- Turning outer half of a drive wheel with its motor inside, for an indoor robot; 6,000 a year.
- Datum: the wheel's axis is z, outward, with 0 at the tread's middle.
- Magnet ring: 136.94 outside, z −15 to 13, bonded in. It runs 0.5 mm from the fixed stator, so it must be concentric with the bearing.
- Ball bearing 15 × 32 × 9: inner face at z 11, pressed in by its outer ring. It must not be clamped endwise.
- Cover: closes the inner end at z −19. Its spigot is 136.94 in diameter and 2.5 long; eight M3 screws on a 143 circle.
- Rubber tread: 165 outside, z −19 to 19.5, moulded on to this part.
- The fixed winding reaches z 14.5 between radii 42 and 57. Outside, a bracket stands at z 32.
- Loads: 360 N on the tread, 15 N m peak torque.

A closed drum with inner ribs, needed 6,000 times a year, suits die casting in A380. Only the surfaces that locate something are turned.

Rim, magnet bore and bearing seat are turned in one chucking, which keeps the 0.5 mm air gap even. The bore is 137 and ends in a small shoulder at z 13, where the magnet ring stops. The bearing seat is 31.98 for a press fit. It is 9.2 deep for a 9 mm bearing, so the cover cannot clamp it.

The face is 4 mm thick, with eight ribs 2.5 high inside. Their tips stand at z 16, 1.5 clear of the winding. The outside keeps its cast surface and 1° of draft, since rubber covers it.

The rim is 6 mm wide, and its M3 threads run down the middle. That leaves about 1.5 mm of metal on each side, the thinnest place in the part.

The model, in CadQuery:

```python
"""Hub drum."""

import math
import cadquery as cq

BORE_GRIP = 0.02
DRUM_D, DRUM_BORE, DRUM_FACE, DRUM_RIM, DRUM_WEB = 149, 137, 22.5, -19, 4
COVER_PCD = 143
COVER_SCREWS = 8
OUTER_BEARING, OUTER_BEARING_Z, END_FLOAT = (15, 32, 9), 11, 0.2  # 6002; its seat is deeper, so that the cover cannot clamp the bearings
MAGNET_Z = (-15, 13)


def slope(degrees):
    return math.tan(math.radians(degrees))


def ring(radius, count, start=0):
    return [(radius * math.cos(a), radius * math.sin(a)) for a in (math.radians(start + 360 * k / count) for k in range(count))]


def polygon(points):
    """A face from corners (u, v) or (u, v, radius)."""
    face = cq.Sketch().polygon([p[:2] for p in [*points, points[0]]])
    for p in points:
        if len(p) == 3:
            face = face.reset().vertices(cq.selectors.NearestToPointSelector((p[0], p[1], 0))).fillet(p[2])
    return face.reset()


def turned(profile):
    """A profile (radius, z), revolved about z."""
    return cq.Workplane("XZ").placeSketch(polygon(profile)).revolve(360, (0, 0, 0), (0, 1, 0))


def tapped(d, depth, z, way):
    """A blind tapped hole on the axis, with the tap drill's run-out and point."""
    core = {3: 2.5, 4: 3.3, 5: 4.2, 6: 5, 8: 6.8}[d] / 2
    run = depth + 5 * (d / 2 - core) + 0.5
    return turned([(0, z), (d / 2, z), (d / 2, z + way * depth), (core, z + way * depth), (core, z + way * run), (0, z + way * (run + core * slope(20)))])


DRUM_STOCK, DRUM_DRAFT = 0.6, 1
DRUM_FLOOR, DRUM_SHOULDER = DRUM_FACE - DRUM_WEB, OUTER_BEARING_Z + OUTER_BEARING[2] + END_FLOAT
COVER_HOLES = ring(COVER_PCD / 2, COVER_SCREWS)
COVER_THREAD = 8


def drum_r(z):
    """The drum's cast outside, on which the tread is moulded."""
    return DRUM_D / 2 - (z - DRUM_RIM) * slope(DRUM_DRAFT)


def drum_casting():
    bore, seat, rim, hub = DRUM_BORE / 2 - DRUM_STOCK, OUTER_BEARING[1] / 2 - DRUM_STOCK, DRUM_RIM - DRUM_STOCK, OUTER_BEARING[1] / 2 + 4.5
    shoulder, inner = DRUM_SHOULDER, bore - (DRUM_FLOOR - rim) * slope(DRUM_DRAFT)
    drum = turned([(0, DRUM_FACE + 2), (hub - 2, DRUM_FACE + 2, 3), (hub + 3, DRUM_FACE, 3), (drum_r(DRUM_FACE), DRUM_FACE, 3), (drum_r(rim), rim), (bore, rim), (inner, DRUM_FLOOR, 2),
                   (hub + 0.4, DRUM_FLOOR, 1.5), (hub, OUTER_BEARING_Z), (seat, OUTER_BEARING_Z), (seat - 0.4, shoulder - DRUM_STOCK, 0.6), (seat - 2.6, shoulder - DRUM_STOCK), (seat - 2.8, shoulder + 1, 0.6), (0, shoulder + 1)])
    half = [(3, DRUM_FLOOR + 1), (3, DRUM_FLOOR), (1.5, DRUM_FLOOR, 1), (1.3, DRUM_FLOOR - 2.5, 0.8)]
    rib = (
        cq.Workplane("YZ", origin=(hub - 1.5, 0, 0))
        .placeSketch(polygon(half + [(-p[0], *p[1:]) for p in half[::-1]]))
        .extrude(inner - hub + 3)
    )
    for angle in (180 / COVER_SCREWS, 180 - 180 / COVER_SCREWS):
        drum = drum.union(rib.rotate((0, 0, 0), (0, 0, 1), angle))
    return drum


def make_hub_drum():
    drum = drum_casting()
    drum = drum.cut(cq.Workplane("XY", origin=(0, 0, DRUM_RIM)).circle(DRUM_D / 2 + 1).extrude(-2))
    drum = drum.cut(turned([(0, DRUM_RIM), (DRUM_BORE / 2 + 0.4, DRUM_RIM), (DRUM_BORE / 2, DRUM_RIM + 0.4), (DRUM_BORE / 2, MAGNET_Z[1]), (60, MAGNET_Z[1]), (60, 0), (0, 0)]))
    seat = (OUTER_BEARING[1] - BORE_GRIP) / 2
    drum = drum.cut(turned([(0, OUTER_BEARING_Z), (seat + 0.5, OUTER_BEARING_Z), (seat, OUTER_BEARING_Z + 0.5), (seat, DRUM_SHOULDER), (0, DRUM_SHOULDER)]))
    hole = tapped(3, COVER_THREAD, DRUM_RIM, 1)
    for x, y in COVER_HOLES:
        drum = drum.cut(hole.translate((x, y, 0)))
    return drum


result = make_hub_drum()
```
